A small quadcopter needs a floor for its electronics, hung below the crossing of its four arms. Two are needed a year.

Measured from the centre of the crossing, with X and Y along the arms:
- It hangs on four vertical M3 screws, at 62.5 mm on X and 56 mm on Y, both ways.
- A 6 mm round spacer bears on it from above at each screw, and a 12 mm round rubber foot from below.
- It takes at least two bare circuit boards of 30 x 30 mm, reachable from above. A 30 mm wide cover runs over each axis, and a battery covers 22.5 mm to each side of X.
- The motor mounts start 163 mm out.
- Worst load: 21 N at the middle, when 0.85 kg rides on it at full thrust.
- Dry use; every gram counts.

Bare boards will lie on this part, so it should insulate. I choose 1.6 mm phenolic laminate, drilled and routed from sheet, which needs no tooling for two pieces.

The outline is a regular octagon, 144 mm across flats, with flats facing the arms. A foot at 62.5 mm reaches out to 68.5 mm, so it lies wholly under the 72 mm edge. Between the arms, a 30 mm board fits from 15 to 45 mm along X and from 22.5 to 52.5 mm along Y. That is clear of both cover and battery, and its outer corner is still inside the edge. Compared with a square of the same width, the octagon saves 17% of the sheet's mass.

For strength, let a strip 60 mm wide carry all 21 N over the 125 mm between the X screws: 656 N mm on 25.6 mm³ is 26 MPa, which the laminate bears. The four holes are 3.4 mm, clearance for M3.

The model, in FreeCAD:

```python
"""Deck."""

import math

import FreeCAD as App
import Part
from FreeCAD import Vector

PLATE_HOLE = 3.4  # clearance for M3
ROLL_HOLE_R = 62.5
PITCH_HOLE_R = 56
DECK_AF = 144
DECK_T = 1.6


def four_holes(along_x, along_y):
    return [(along_x, 0), (0, along_y), (-along_x, 0), (0, -along_y)]


CROSS_HOLES = four_holes(ROLL_HOLE_R, PITCH_HOLE_R)

corner_r = DECK_AF / 2 / math.cos(math.radians(22.5))
corners = []
for i in range(8):
    angle = math.radians(22.5 + 45 * i)
    corners.append(Vector(corner_r * math.cos(angle), corner_r * math.sin(angle), 0))

outline = Part.makePolygon(corners + [corners[0]])
deck = Part.Face(outline).extrude(Vector(0, 0, DECK_T))
for x, y in CROSS_HOLES:
    deck = deck.cut(Part.makeCylinder(PLATE_HOLE / 2, DECK_T + 2, Vector(x, y, -1)))

result = deck
Part.show(result)
```
